Each end of a toy rover's drive shaft needs a pinion that turns two idlers, at 0.8 of the shaft's speed. The shaft has no other bearings, so this piece must also support it.

Datum: the shaft axis; z runs outward from the idlers' inner faces.
- Shaft: steel hexagon, 1.8 mm across flats, ending at z = 2.5.
- Idlers: 10 teeth, module 0.8, 20°, z = 0 to 2.5, centres 7.35 mm to either side.
- Fixed pivot tube: 4.3 mm bore at its mouth, z = −0.7, narrowing inward by 0.6° a side. On one side of the rover, a sliding hub comes out to z = −6.3 inside it.
- Wheel treads leave a free radius of 5.8 mm beyond the idlers.

Peak torque is 6.5 mN·m, possibly all on one side, at 50 rpm. A child presses it on by hand, and the wire end must be covered. Two per rover: 200,000 a year.

Eight teeth give the ratio. They are shifted outward by 0.2 module, which thickens their roots and suits the 7.35 mm centres. The peak tooth force is 6.5 / 3.2 = 2 N, light enough for moulded ABS.

The hub is the shaft's bearing. It is 4.12 mm across and 5.7 mm long, and tapers with the tube, so the play stays near 0.2 mm along its length. It ends 0.6 mm short of the sliding hub.

A hexagonal bore carries the torque. Making the whole bore tight would need too much force by hand, so only three small ribs near its end crush on the shaft's flats and keep the pinion on. The bore is blind at z = 2.5, which sets the depth and covers the wire.

Outside the teeth, a 10.3 mm knob gives the thumb something to press. It stays 0.4 mm off the idlers and inside the free radius, and has two finger notches.

The part in FreeCAD (millimetres):

```python
"""Drive pinion."""

import math
import FreeCAD as App
import Part
from FreeCAD import Vector

LEAST_DRAFT = 0.6
PLAY = 0.2  # running fits and end play
CRUSH, RIB_D = 0.09, 0.8  # press fits on flats, edges or ribs, which yield without splitting the hub
LEAD = 0.3  # lead-in chamfers
HEX_AF = 1.8
HEX_L = 51
SEAT_L = 2.6
PIVOT_BORE = 4.3
COARSE = 0.8
DRIVE_TEETH = 8
DRIVE_W, DRIVE_SHIFT, JOURNAL_L = 2.9, 0.2, 5.7  # the pinion's hub runs in the fixed pivot tube and carries the hex shaft
WHEEL_Y = 23
KNOB_D = 10.3


def polar(radius, angle, z=0):
    return Vector(radius * math.cos(math.radians(angle)), radius * math.sin(math.radians(angle)), z)


def slope(angle):
    return math.tan(math.radians(angle))


def gear(teeth, module, shift=0, thinner=0.1, addendum=1, dedendum=1.25):
    """Outline of a 20 degree involute gear, with a tooth on +x; thinner is the tooth's share of the backlash."""
    pitch, pressure = module * teeth / 2, math.radians(20)
    base, tip, root = pitch * math.cos(pressure), pitch + module * (addendum + shift), pitch - module * (dedendum - shift)
    foot = max(base, root)

    def half(r):
        roll = math.acos(base / max(r, base))
        return math.degrees((math.pi / 2 + 2 * shift * math.tan(pressure) - thinner / module) / teeth + math.tan(pressure) - pressure - math.tan(roll) + roll)

    flank = [foot, (foot + tip) / 2, tip]
    edges, step = [], 360 / teeth
    for a in (k * step for k in range(teeth)):
        rising, falling = [polar(r, a - half(r)) for r in flank], [polar(r, a + half(r)) for r in flank[::-1]]
        gap = [polar(root, a + half(root)), polar(root, a + step - half(root))]
        edges += [Part.Arc(*rising), Part.LineSegment(rising[-1], falling[0]), Part.Arc(*falling)]
        if foot > root:
            edges.append(Part.LineSegment(falling[-1], gap[0]))
        edges.append(Part.LineSegment(*gap))
        if foot > root:
            edges.append(Part.LineSegment(gap[1], polar(foot, a + step - half(foot))))
    return Part.Face(Part.Wire([e.toShape() for e in edges]))


def hexagon(af, z=0):
    return Part.makePolygon([polar(af / 2 / math.cos(math.radians(30)), 60 * k, z) for k in (0, 1, 2, 3, 4, 5, 0)])


face = DRIVE_W
pinion = gear(DRIVE_TEETH, COARSE, shift=DRIVE_SHIFT, thinner=0.06, dedendum=1.5).extrude(Vector(0, 0, face))
knob = Part.makeCylinder(KNOB_D / 2, 0.9, Vector(0, 0, face)).multiFuse([
    Part.makeCone(KNOB_D / 2, 3.6, 0.6, Vector(0, 0, face + 0.9)),
    Part.makeCone(3.6, 1.8, 0.3, Vector(0, 0, face + 1.5)),
])
for way in (-1, 1):  # finger notches
    corners = [Vector(way * 2.6, y, z) for y, z in [(-1.2, face + 2), (0, face + 0.6), (1.2, face + 2), (-1.2, face + 2)]]
    knob = knob.cut(Part.Face(Part.makePolygon(corners)).extrude(Vector(way * 3, 0, 0)))

hub_r = (PIVOT_BORE - PLAY + 0.02) / 2
end_r = hub_r - JOURNAL_L * slope(LEAST_DRAFT)
pinion = pinion.multiFuse([
    knob,
    Part.makeCone(end_r, hub_r, JOURNAL_L - LEAD, Vector(0, 0, LEAD - JOURNAL_L)),
    Part.makeCone(end_r - LEAD, end_r, LEAD, Vector(0, 0, -JOURNAL_L)),
]).removeSplitter()

seat = HEX_L / 2 - WHEEL_Y
pinion = pinion.cut(Part.makeLoft([hexagon(HEX_AF + 0.2, -JOURNAL_L), hexagon(HEX_AF + 0.05, seat)], True))

ribs = []
for k in range(3):  # the hexagon carries the torque; three ribs crush on its flats and keep the pinion on
    x = (HEX_AF - CRUSH + RIB_D) / 2
    rib = Part.makeCylinder(RIB_D / 2, SEAT_L - 0.2, Vector(x, 0, seat - SEAT_L + 0.2))
    rib = rib.fuse(Part.makeCone(RIB_D / 2 - 0.2, RIB_D / 2, 0.2, Vector(x, 0, seat - SEAT_L)))
    ribs.append(rib.rotated(Vector(0, 0, 0), Vector(0, 0, 1), 30 + 120 * k))
pinion = pinion.multiFuse(ribs)

pinion = pinion.cut(Part.makeCone(HEX_AF / 2 + 0.4, HEX_AF / 2, 0.4, Vector(0, 0, -JOURNAL_L)))
pinion = pinion.cut(Part.makeCylinder(3 / 2, 1, Vector(0, 0, face + 0.8)))

result = pinion.removeSplitter()
Part.show(result)
```
